- Joins the end pivot of a scissor lift to the foot that carries it. Lugs work in pairs, one on each side of a foot.
- Datum: pivot axis, with y toward the foot's sole and x toward the middle of the lift.
- Pivot pin: 10.54 mm seat, which must not turn in the lug.
- Foot: side face from x −14 to 30 and y 18 to 38, with M5 threads at x −5 and 21, y 28.
- Thickness: the foot's side and the pin's shoulder lie in one plane; a turning bush bears 8 mm outside it. The link on that bush loads the pin 13 mm outside the plane.
- Load: 1.5 kN along y, either way, when the lowered camera head is pushed.
- Indoors, visible from below; 480 a year.

The pin's shoulder and the turning bush leave exactly 8 mm, so the lug is 8 mm plate and only its outline is free. It is laser-cut from 6061-T6.

The pivot hole is cut small and reamed to 10.5 mm. The pin's 10.54 mm seat then presses in and cannot turn, which a raw laser edge would not guarantee.

Around the hole the eye has a 14 mm radius. Its net section is (28 − 10.5) × 8 = 140 mm², so 1.5 kN gives 11 MPa in direct pull. The link loads the pin 13 − 4 = 9 mm outside the lug's middle, which bends the lug too: if the lug took all 13.5 N m, on 17.5 × 8² / 6 = 187 mm³, that would add 72 MPa. The sum, 83 MPa, is about a third of the 240 MPa at which 6061-T6 yields. The pin bears at 18 MPa. The lug is generous in strength because the 8 mm is given.

One edge runs straight from the eye to the sole. The other slopes out at 27°, so the lug widens to 48 mm and takes in both screws, whose midpoint lies 8 mm to one side of the pivot. Their holes are 5.5 mm, for M5.

The model, in FreeCAD:

```python
"""Lug."""

import math
import FreeCAD as App
import Part
from FreeCAD import Vector


def pair(half, about=0):
    return [about - half, about + half]


CLEARANCE = {3: 3.4, 4: 4.5, 5: 5.5, 6: 6.6, 8: 9}  # ISO 273 medium
LINK_T = 8
PIN_SEAT = 10.5
LUG_H = 38
LUG_R = 14
LUG_SLOPE = 27
LUG_SCREW = 13
FOOT_L = 44
FOOT_H = 20
FOOT_IN = FOOT_L / 2 - LUG_R  # each foot lies this far inward of its pivot


def upright_edges(shape, y):
    return [e for e in shape.Edges
            if abs(e.CenterOfMass.y - y) < 1e-4 and abs(e.CenterOfMass.z - LINK_T / 2) < 1e-4]


hole = PIN_SEAT

apex = -LUG_R / math.tan(math.radians(LUG_SLOPE / 2))
outline = Part.makePolygon([
    Vector(-LUG_R, LUG_H, 0),
    Vector(-LUG_R, apex, 0),
    Vector((LUG_H - apex) * math.tan(math.radians(LUG_SLOPE)) - LUG_R, LUG_H, 0),
    Vector(-LUG_R, LUG_H, 0),
])
part = Part.Face(outline).extrude(Vector(0, 0, LINK_T))
part = part.makeFillet(LUG_R, upright_edges(part, apex))
part = part.makeFillet(2, upright_edges(part, LUG_H))

part = part.cut(Part.makeCylinder(hole / 2, LINK_T))
for x in pair(LUG_SCREW, FOOT_IN):
    part = part.cut(Part.makeCylinder(CLEARANCE[5] / 2, LINK_T, Vector(x, LUG_H - FOOT_H / 2, 0)))

result = part
Part.show(result)
```
